- Keeps a braided cable off the edge of a slot in a cast aluminium wall.
- Datum: the slot's centre in the wall's outer face. The slot is 19.4 x 7.9 mm there and narrows evenly to 19.0 x 7.5 at the inner face, 4 mm deeper. Its corners have a radius of about 2.5.
- The cable is 5.3 across and runs through the centre, square to the wall. It already has a connector on each end; the one that passes the slot is 17.8 x 5.
- The part is fitted by hand from outside, after the cable has been passed through.
- A housing is then screwed flat against the outer face and overlaps one end of the slot by 2.4. Nothing may stand proud of that face.
- A clamp inside takes the cable's pull, so only light tugs reach this part.
- Indoors, 5 to 50 °C, in machines where oil may be about. 10,000 a year.

The connectors are on the cable before this part is fitted, and neither would pass a hole that grips a 5.3 mm braid. The grommet therefore has a slit and opens to go over the cable. The slit runs to a long side, where at most 1.6 mm of rubber lies between bore and edge.

I mould it in nitrile rubber, which bends open easily and stands oil.

The outside follows the slot's taper, 3 degrees a side, and is about 0.2 mm a side larger: 19.8 x 8.3 at the outer face. Pushed in from outside, it wedges and cannot go through. It is 4 thick, the same as the wall, so it ends flush and the housing can close over it. The housing's overlap then keeps it from working out.

The bore is 5.0, which grips the braid by 0.15 a side. Both mouths widen to 6 over 1 mm, so the cable can bend there without meeting a sharp edge.

The part in OpenSCAD (millimetres):

```openscad
// Grommet. Opens at its slit to go over the cable, and wedges in the wall's slot; the housing outside covers one end of it.

$fn = 96;

BLOCK_FLOOR = 4;
CABLE_SLOT = [19.5, 8];
SLOT_R = 2.5;
SLOT_DRAFT = 3;
// grommet and clamp close on the cable, which is 5.3 across
GRIP_D = 5;
GROMMET_SQUEEZE = 0.15;
GROMMET_SLIT = 1;
eps = 0.01;

// A rounded rectangle drawn up from z = 0, narrowing by the draft angle.
module prism(size, depth, angle, r) {
    hull()
        for (x = [-1, 1], y = [-1, 1])
            translate([x * (size[0] / 2 - r), y * (size[1] / 2 - r), 0])
                cylinder(h = depth, r1 = r, r2 = r - depth * tan(angle));
}

// A profile of [diameter, height] revolved about the z axis.
module turned(profile) {
    rotate_extrude()
        polygon([for (p = profile) [p[0] / 2, p[1]]]);
}

difference() {
    prism([for (s = CABLE_SLOT) s + 2 * GROMMET_SQUEEZE], BLOCK_FLOOR, SLOT_DRAFT, SLOT_R + GROMMET_SQUEEZE);
    turned([
        [0, -eps], [GRIP_D + 1, -eps], [GRIP_D + 1, 0], [GRIP_D, 1],
        [GRIP_D, BLOCK_FLOOR - 1], [GRIP_D + 1, BLOCK_FLOOR],
        [GRIP_D + 1, BLOCK_FLOOR + eps], [0, BLOCK_FLOOR + eps]
    ]);
    translate([-GROMMET_SLIT / 2, 0, -eps])
        cube([GROMMET_SLIT, CABLE_SLOT[1], BLOCK_FLOOR + 2 * eps]);
}
```
